- The cylinder of a foot pump, screwed to a valve block. Datum: the block's face.
- Block: M22 x 1.5 thread, 16 mm deep, sealed by a 1.5 mm copper ring of 22 x 27 mm. Oil comes and goes through the middle of the thread.
- Plunger: 15.95 mm diameter, chromed. Its tip is 80 mm from the datum at rest and moves 24 mm inward.
- Return spring: 30 mm inside, 37 mm outside. It needs a seat 70 mm from the datum.
- A flat collar on the plunger, 29 mm in diameter, faces the barrel 156 mm from the datum. The barrel must stop it after 24 mm, against up to 8.6 kN.
- Oil pressure: up to 24 MPa. No oil may leak out and no dust get in.
- Other parts leave a 22 mm radius round the axis, except the end of a release wire. 29 to 38 mm from the datum it comes within 20.3 mm of the axis, and within 19.3 mm when its lever takes up 1 mm of side play.
- 1,500 a year.

Hexagon bar, 35 mm across flats, gives the spanner faces for free, and its corners stay within 20.2 mm of the axis. That is 0.9 mm too far out for the release wire's end, which a corner could rub if it came to lie there. So the hexagon is turned down to 34 mm diameter from the block to 45 mm from the datum, which clears the wire by 2.3 mm. The 25 mm beyond keep their full flats for the spanner. The barrel is turned from C45 and blackened.

The outer 62 mm are turned down to 28 mm to fit inside the spring, which stands on the hexagon's shoulder. The barrel's mouth is 131.5 mm from the block, so it stops the collar after 24 mm. The 8.6 kN then press on a ring of about 190 mm², or 45 MPa.

The bore is reamed to 16 mm and is 80 mm deep. The plunger stops 4 mm short of that depth, which keeps little dead oil. A 6 mm port leads on through the thread.

A U-cup and a wiper sit in 22 mm seats at the mouth, where they can be changed from outside. The wall is thinnest round the U-cup, 3 mm, and there 24 MPa gives a hoop stress of about 100 MPa.

The model, in CadQuery:

```python
"""Pump barrel. z = 0 is its mouth, 131.5 mm from the block's face, and z runs toward the block."""

import cadquery as cq
from math import asin, atan2, cos, degrees, hypot, radians, sin, tan

ARM_ANGLE = 35.7
HINGE_X, HINGE_Z = 78, 198
ROD_EYE = (128, 52)
RAIL_H = 50
BASE_REAR = 860
RAM_X = 725
RAM_Z = 102
LEVER = (25, 25, 2)
LEVER_SWING = 37
CRANK_R = 39
CRANK_ANGLE = -103
PUMP_ROLLER = (24, 24, 14)
BLOCK_AT = 190
CUP_ROOM = 1
PUMP_BORE = 16
PUMP_DEPTH = 80
PUMP_PORT = 6
BARREL_AF, NOSE_D, BARREL_THREAD, BARREL_RELIEF, BARREL_RING = 35, 28, (22, 1.5, 14), (19.6, 3), (22, 27, 1.5)
ROUND_D, ROUND_TO = 34, 45  # the hexagon is turned round from the block to 45 from its face, to clear the release wire's end
PLUNGER_HEAD = (22, 34)
PLUNGER_SEAL, PLUNGER_SEAL_AT, PLUNGER_WIPER = (16, 22, 4), 8, (16, 22, 4)  # both sit in the barrel's mouth
SEAT_FLANGE = (40, 4)
SEAT_SPIGOT = (29, 4)
DRILL_POINT = 140
PUMP_SPRING = (3.5, 37, 8, 127, 90)
RAIL_FOOT = HINGE_Z - RAIL_H / 2
LEVER_STOP = hypot(BASE_REAR - RAM_X, RAIL_FOOT - RAM_Z)  # the lever rests against the rear end plate
LEVER_ANGLE = degrees(atan2(RAIL_FOOT - RAM_Z, BASE_REAR - RAM_X) - asin(LEVER[1] / 2 / LEVER_STOP))


def ram_line(arm_angle):
    """Slope of the line between the ram's pins."""
    a = radians(arm_angle)
    x = ROD_EYE[0] * cos(a) - ROD_EYE[1] * sin(a) + HINGE_X - RAM_X
    z = ROD_EYE[0] * sin(a) + ROD_EYE[1] * cos(a) + HINGE_Z - RAM_Z
    return degrees(atan2(z, -x))


def plunger_at(pedal):
    """Where the pump roller holds the plunger's head, with the pedal so many degrees down."""
    return -CRANK_R * cos(radians(LEVER_ANGLE + CRANK_ANGLE + RAM_ANGLE - pedal)) + PUMP_ROLLER[0] / 2


RAM_ANGLE = ram_line(ARM_ANGLE)
PUMP_STROKE = plunger_at(LEVER_SWING) - plunger_at(0)
SEAT_AT = plunger_at(0) + PLUNGER_HEAD[1]
BARREL_L = round(BLOCK_AT - BARREL_RING[2] - SEAT_AT - SEAT_FLANGE[1] - SEAT_SPIGOT[1] - PUMP_STROKE, 1)  # at full stroke the plunger's collar meets the barrel
BARREL_AT = BLOCK_AT - BARREL_RING[2] - BARREL_L
NOSE_L = round(SEAT_AT + SEAT_FLANGE[1] + PUMP_SPRING[4] - BARREL_AT, 2)


def cone(d):
    """Length of a drill's point."""
    return d / 2 / tan(radians(DRILL_POINT / 2))


d, _, length = BARREL_THREAD
body = (
    cq.Workplane("XY")
    .circle(NOSE_D / 2)
    .extrude(NOSE_L)
    .faces("<Z")
    .edges()
    .chamfer(0.5)
    .faces(">Z")
    .workplane()
    .polygon(6, BARREL_AF / cos(radians(30)))
    .extrude(BARREL_L + BARREL_RING[2] - ROUND_TO - NOSE_L)
    .faces(">Z")
    .workplane()
    .circle(ROUND_D / 2)
    .extrude(ROUND_TO - BARREL_RING[2])
    .faces(">Z")
    .workplane()
    .circle(d / 2)
    .extrude(BARREL_RING[2])
    .faces(">Z")
    .workplane()
    .circle(BARREL_RELIEF[0] / 2)
    .extrude(BARREL_RELIEF[1])
    .faces(">Z")
    .workplane()
    .circle(d / 2)  # M22 x 1.5
    .extrude(length - BARREL_RING[2] - BARREL_RELIEF[1])
    .faces(">Z")
    .edges()
    .chamfer(1)
)

# stepped bore, with the wiper and seal grooves in its mouth
seal_end = PLUNGER_SEAL_AT + PLUNGER_SEAL[2] + CUP_ROOM
bore = (
    cq.Workplane("XZ")
    .polyline([
        (0, 0),
        (PLUNGER_WIPER[1] / 2, 0),
        (PLUNGER_WIPER[1] / 2, PLUNGER_WIPER[2]),
        (PUMP_BORE / 2, PLUNGER_WIPER[2]),
        (PUMP_BORE / 2, PLUNGER_SEAL_AT),
        (PLUNGER_SEAL[1] / 2, PLUNGER_SEAL_AT),
        (PLUNGER_SEAL[1] / 2, seal_end),
        (PUMP_BORE / 2, seal_end),
        (PUMP_BORE / 2, PUMP_DEPTH),
        (PUMP_PORT / 2, PUMP_DEPTH + cone(PUMP_BORE) - cone(PUMP_PORT)),
        (PUMP_PORT / 2, BARREL_L + length),
        (0, BARREL_L + length),
    ])
    .close()
    .revolve(360, (0, 0), (0, 1))
)

result = body.cut(bore)
```
